This part holds a fan over a finned heat sink on a conveyor's motor controller and guides its air through the fins. Datum: the sink's centre, z = 0 at the tops of its side walls, outward positive; mm.

- Sink: 140 x 186, as extruded and sawn, up to 0.5 oversize on each side. M4 threads in its side walls on 132 x 136.
- Air leaves at both Y ends of the channels, whose floors lie 33 to 39 below z = 0.
- Fan: 80 x 80 x 25, on the centre, blowing at the fins; holes on 71.5; duct 76.4, hub 35. Its 2.8 lead leaves to the right at Y -25.
- No 4 mm rod may reach the blades from the front.
- Nothing may stand higher than z = 39.
- The fan is changed on site with a screwdriver.
- Indoors, -10 to 40 °C, hose water, flame-retardant. Yearly need: 10,000.

One moulding in PC-ABS V0 does the work of duct, fan mount and guard, and needs no slides.

A 145 x 191 rim goes round the sink with at least 0.75 of play on each side, which takes up the sink's tolerance. Its lip reaches only 6 below the side walls' tops, so at least 27 of each channel's end stays open.

Four slopes rise to a square tower round the fan. The fan hangs from the tower's 2 mm ceiling with its outlet 9 above the sink, which lets air spread over the fins. An arch on the right makes room for the lead.

The grille has five rings of slots 3.3 wide, under the 4 limit, and eight spokes. It leaves about 2,590 mm² open, 72% of the fan's 3,620 mm² annulus.

The four M4 screws sit in seats open to the sides, on the sink's walls, within easy reach of a screwdriver. The dome tops out at z = 39, right at the limit, with nothing to spare.

The part in CadQuery (millimetres):

```python
"""Fan shroud."""

import math
import cadquery as cq

SHUT_OFF = 3.5  # the lean of faces where a mould's halves meet
SINK_WIDTH = 140
SINK_LENGTH = 186
LEAD_AT = (52, -25)
SHROUD, SHROUD_WALL = (145, 191), 2
SHROUD_PLAY = 0.75  # on each side of the heat sink, as extruded and sawn
SHROUD_LIP, SHROUD_RIM = 6, 2.5  # behind and before the fins' tips
SLOPE_TOP, TOWER_TOP, GRILLE_CROWN = 14, 36, 3
TOWER = 85.5
SHROUD_BLENDS = {SHROUD_RIM: 1, SLOPE_TOP: 2, TOWER_TOP: 1.2}
SHROUD_SCREW_PITCH, SHROUD_SCREW_RECESS = (132, 136), 10.5
GRILLE_HUB, GRILLE_SLOT, GRILLE_PITCH, GRILLE_SLOTS = 17, 3.3, 4.7, 5
GRILLE = GRILLE_HUB + GRILLE_SLOTS * GRILLE_PITCH - 1  # its radius
SPOKE, SPOKES, DIMPLE = 2.4, 8, 13
TUNNEL, TUNNEL_TOP, TUNNEL_WALL, TUNNEL_END = 5, 8.5, 1.5, 70.7
OUTER_FAN = dict(side=80, depth=25, pitch=71.5, hole=4.3, flange=4, duct=76.4, hub=35, struts=4, strut=3)
QUADRANTS = [(1, 1), (-1, 1), (-1, -1), (1, -1)]


def corners(pitch, middle=(0, 0)):
    """The four places of a rectangular pattern."""
    return [(middle[0] + sx * pitch[0] / 2, middle[1] + sy * pitch[1] / 2) for sx, sy in QUADRANTS]


def rounded(width, length, radius, z, middle=(0, 0)):
    """A rectangle with round corners, at a level."""
    outline = cq.Sketch().rect(width, length).vertices().fillet(radius)
    return outline.moved(cq.Location(cq.Vector(middle[0], middle[1], z)))


def grille_dome(foot):
    return (
        cq.Workplane("XZ")
        .moveTo(0, foot + GRILLE_CROWN)
        .lineTo(DIMPLE / 2 + 1, foot + GRILLE_CROWN)
        .tangentArcPoint((GRILLE, foot), relative=False)
        .lineTo(0, foot)
        .close()
        .revolve(360, (0, 0, 0), (0, 1, 0))
    )


def lead_tunnel(floor, grow, end):
    """An arch over the fan's lead, from the tower out to the right."""
    middle, slope = LEAD_AT[1], 0.15 / (TUNNEL_TOP - floor)
    bottom, top = floor - grow, TUNNEL_TOP + grow
    foot, head = [TUNNEL / 2 + slope * (TUNNEL_TOP - z) + grow * math.hypot(1, slope) for z in (bottom, top)]
    arch = (
        cq.Sketch()
        .polygon([
            (middle - foot, bottom),
            (middle + foot, bottom),
            (middle + head, top),
            (middle - head, top),
            (middle - foot, bottom),
        ])
        .vertices(">Y")
        .fillet(TUNNEL / 2 - 0.1 + grow)
    )
    # The mouth leans back by the shut-off angle
    lean = math.tan(math.radians(SHUT_OFF))
    side = (
        cq.Workplane("XZ")
        .polyline([(0, -20), (end + 20 * lean, -20), (end - 20 * lean, 20), (0, 20)])
        .close()
        .extrude(60, both=True)
    )
    return cq.Workplane("YZ", origin=(TOWER / 2, 0, 0)).placeSketch(arch).extrude(end).intersect(side)


def shroud_room():
    """The lip goes round the heat sink, and the screws' seats lie on its side walls."""
    wall = SHROUD_WALL
    lip_play = SHROUD_PLAY + 0.15
    room = (
        cq.Workplane()
        .placeSketch(
            rounded(SINK_WIDTH + 2 * lip_play, SINK_LENGTH + 2 * lip_play, SHROUD_PLAY, -SHROUD_LIP),
            rounded(SINK_WIDTH + 2 * SHROUD_PLAY, SINK_LENGTH + 2 * SHROUD_PLAY, SHROUD_PLAY, 1),
            rounded(TOWER - 2 * wall, TOWER - 2 * wall, 1.5, SLOPE_TOP - 1.5),
            rounded(OUTER_FAN["side"] + 1, OUTER_FAN["side"] + 1, 1.25, TOWER_TOP - wall),
        )
        .loft(ruled=True)
        .edges(">Z")
        .fillet(0.5)
    )
    radius = SHROUD_SCREW_RECESS / 2 + wall
    for x, y in corners(SHROUD_SCREW_PITCH):
        room = room.cut(cq.Solid.makeCone(radius, radius + 0.3, SLOPE_TOP, cq.Vector(x, y, 0)))
    return room.union(grille_dome(TOWER_TOP - wall)).union(lead_tunnel(0, 0, TUNNEL_END))


wall, tower_draft = SHROUD_WALL, 1.5

# Rim, four slopes, and the fan's tower with its dome
lean = (TOWER_TOP - SLOPE_TOP) * math.tan(math.radians(tower_draft))
shroud = (
    cq.Workplane()
    .placeSketch(
        rounded(SHROUD[0] + 0.2, SHROUD[1] + 0.2, 2.1, -SHROUD_LIP),
        rounded(*SHROUD, 2, SHROUD_RIM),
        rounded(TOWER, TOWER, 3, SLOPE_TOP),
        rounded(TOWER - 2 * lean, TOWER - 2 * lean, 3 - lean, TOWER_TOP),
    )
    .loft(ruled=True)
)
for z, blend in SHROUD_BLENDS.items():
    ring = cq.selectors.BoxSelector((-200, -200, z - 0.01), (200, 200, z + 0.01))
    shroud = shroud.edges(ring).fillet(blend)
shroud = (
    shroud.union(grille_dome(TOWER_TOP))
    .union(lead_tunnel(SHROUD_RIM, TUNNEL_WALL, TUNNEL_END))
    .cut(shroud_room())
    .cut(lead_tunnel(SHROUD_RIM, -0.15, SHROUD[0]))
)

# Screw seats, open to the sides
widening = (SLOPE_TOP - SHROUD_RIM) * math.tan(math.radians(2))
seat_radius = SHROUD_SCREW_RECESS / 2 - 0.25
for x, y in corners(SHROUD_SCREW_PITCH):
    length = abs(x) + SHROUD_SCREW_RECESS / 2
    middle = (1.5 * x - math.copysign(SHROUD_SCREW_RECESS / 4, x), y)
    seat = (
        cq.Workplane()
        .placeSketch(
            rounded(length, SHROUD_SCREW_RECESS, seat_radius, SHROUD_RIM, middle),
            rounded(
                length + 2 * widening,
                SHROUD_SCREW_RECESS + 2 * widening,
                seat_radius + widening,
                SLOPE_TOP,
                middle,
            ),
        )
        .loft(ruled=True)
    )
    shroud = shroud.cut(seat)
screw_holes = (
    cq.Workplane(origin=(0, 0, -SHROUD_LIP - 1))
    .pushPoints(corners(SHROUD_SCREW_PITCH))
    .circle(2.3)
    .extrude(TOWER_TOP)
)
shroud = shroud.cut(screw_holes)

# Grille: rings and spokes round a dimpled hub
slots = cq.Sketch()
for k in reversed(range(GRILLE_SLOTS)):
    slots = slots.circle(GRILLE_HUB + k * GRILLE_PITCH + GRILLE_SLOT)
    slots = slots.circle(GRILLE_HUB + k * GRILLE_PITCH, mode="s")
slots = (
    slots.parray(GRILLE / 2, 0, 360, SPOKES)
    .rect(GRILLE, SPOKE, mode="s")
    .reset()
    .rarray(OUTER_FAN["pitch"], OUTER_FAN["pitch"], 2, 2)
    .circle(2.65)
    .reset()
)
shroud = shroud.cut(
    cq.Workplane(origin=(0, 0, TOWER_TOP - wall)).placeSketch(slots).extrude(wall + GRILLE_CROWN)
)
dimple_floor = cq.Vector(0, 0, TOWER_TOP + GRILLE_CROWN - 0.8)
shroud = shroud.cut(cq.Solid.makeCone(2.5, DIMPLE / 2, 0.8, dimple_floor))
shroud = shroud.union(cq.Solid.makeCone(2, 1.8, 0.7, dimple_floor))

result = shroud
```
